Mount for a belt-drive motor on a robot arm, 400 a year.

Datum: the top of the arm's sheet lid, on the motor's axis; x along the arm.
- The motor hangs shaft upward with its front face 103 mm above the lid. It is 60 mm square, pilot 50 mm, four holes for M5 on a 70 mm circle at 45°, screwed from below. Its rear end goes down through a 74 × 68 mm opening in the lid, which must stay free. Two plugs leave toward +x, 21 mm above the lid.
- Four M5 threads under the lid at (±20, ±66).
- A bearing support stands on top of the mount, on two feet that reach from y = ±24 to ±45. Each narrows from 31 mm wide to a round end of 8 mm radius about (0, ±37), and is held there by an M5 screw from above.
- The belt pulls toward −x with up to 360 N, 117 mm above the lid. It is tensioned by moving the motor 3 mm either way.
- Just above the lid, the cover's walls stand at least 78 mm either side.

Dry, inside a cover.

The shape follows from the belt's pull. A hat section with its two legs along x takes 360 N in the plane of the sheet: 360 × 117 / 4900 mm³ = 9 MPa in two legs, 3 mm thick and 70 mm long. Across the pull the same sheet would be soft. The open ends also let the plugs out.

It is cut by laser from S235, bent four times and zinc plated. A casting would need a pattern and machining for the same job.

The legs stand 96 mm apart inside. That is the least that lets the support's feet, which reach out to 45 mm, rest on flat metal beside a 3 mm bend. It also straddles the lid's opening.

The top has a 50.3 mm hole for the motor's pilot and six M5 threads, for motor and support, so there are no loose nuts to hold. The feet have slots 11.5 mm long for M5, which give the 3 mm each way, and end 3 mm inside the cover's walls.

The part in CadQuery (millimetres):

```python
"""Lift bracket. A hat that the lift motor hangs in; it slides on the lid, in its slots, to tension the belt."""

from math import cos, radians, sin
import cadquery as cq

PILOT_GAP = 0.15
CLEAR = {3: 3.4, 4: 4.5, 5: 5.5, 6: 6.6, 8: 9, 10: 11}
SHEET = 3
BEND_R = 3


def polar(radius, angle):
    return radius * cos(radians(angle)), radius * sin(radians(angle))


def circle_of(diameter, count, start=0):
    return [polar(diameter / 2, start + 360 * k / count) for k in range(count)]


def both_sides(*spots):
    return [(x, side * y) for x, y in spots for side in (-1, 1)]


FRAME_60_PILOT_D = 50
FRAME_60_BOLT = 5
FRAME_60_BOLTS = circle_of(70, 4, 45)
LIFT_MOTOR_SHOULDER = 4
FRAME_H = 58
LIFT_PULLEY_H = 168
SUPPORT_HOLES = both_sides((0, 37))
MOUNT_L = 70
MOUNT_SLOT = 11.5
LIFT_BRACKET_W = 96
LIFT_FOOT_Y = 66
MOUNT_PITCH, FOOT_EDGE = 40, 9
LIFT_MOTOR_H = LIFT_PULLEY_H - LIFT_MOTOR_SHOULDER

LIFT_BRACKET_H = LIFT_MOTOR_H - FRAME_H

inside, foot, top = LIFT_BRACKET_W / 2, LIFT_FOOT_Y + FOOT_EDGE, LIFT_BRACKET_H
outside = inside + SHEET


def inner_bend(edge):
    spot = edge.Center()
    return abs(spot.y) < foot - SHEET and SHEET / 2 < spot.z < top - SHEET / 2


def outer_bend(edge):
    spot = edge.Center()
    return abs(spot.y) < foot - SHEET and not SHEET / 2 < spot.z < top - SHEET / 2


part = (
    cq.Workplane("YZ")
    .polyline([
        (foot, 0), (inside, 0), (inside, top - SHEET), (-inside, top - SHEET), (-inside, 0), (-foot, 0),
        (-foot, SHEET), (-outside, SHEET), (-outside, top), (outside, top), (outside, SHEET), (foot, SHEET),
    ])
    .close()
    .extrude(MOUNT_L / 2, both=True)
)
part = part.edges("|X").filter(inner_bend).fillet(BEND_R)
part = part.edges("|X").filter(outer_bend).fillet(BEND_R + SHEET)

slots = (
    cq.Workplane("XY")
    .rarray(MOUNT_PITCH, 2 * LIFT_FOOT_Y, 2, 2)
    .slot2D(MOUNT_SLOT, CLEAR[5])
    .extrude(LIFT_BRACKET_H)
)
pilot = cq.Workplane("XY").circle(FRAME_60_PILOT_D / 2 + PILOT_GAP).extrude(LIFT_BRACKET_H)
bolts = (
    cq.Workplane("XY")
    .pushPoints(FRAME_60_BOLTS + SUPPORT_HOLES)
    .circle(FRAME_60_BOLT / 2)
    .extrude(LIFT_BRACKET_H)
)

result = part.cut(slots).cut(pilot).cut(bolts)
```
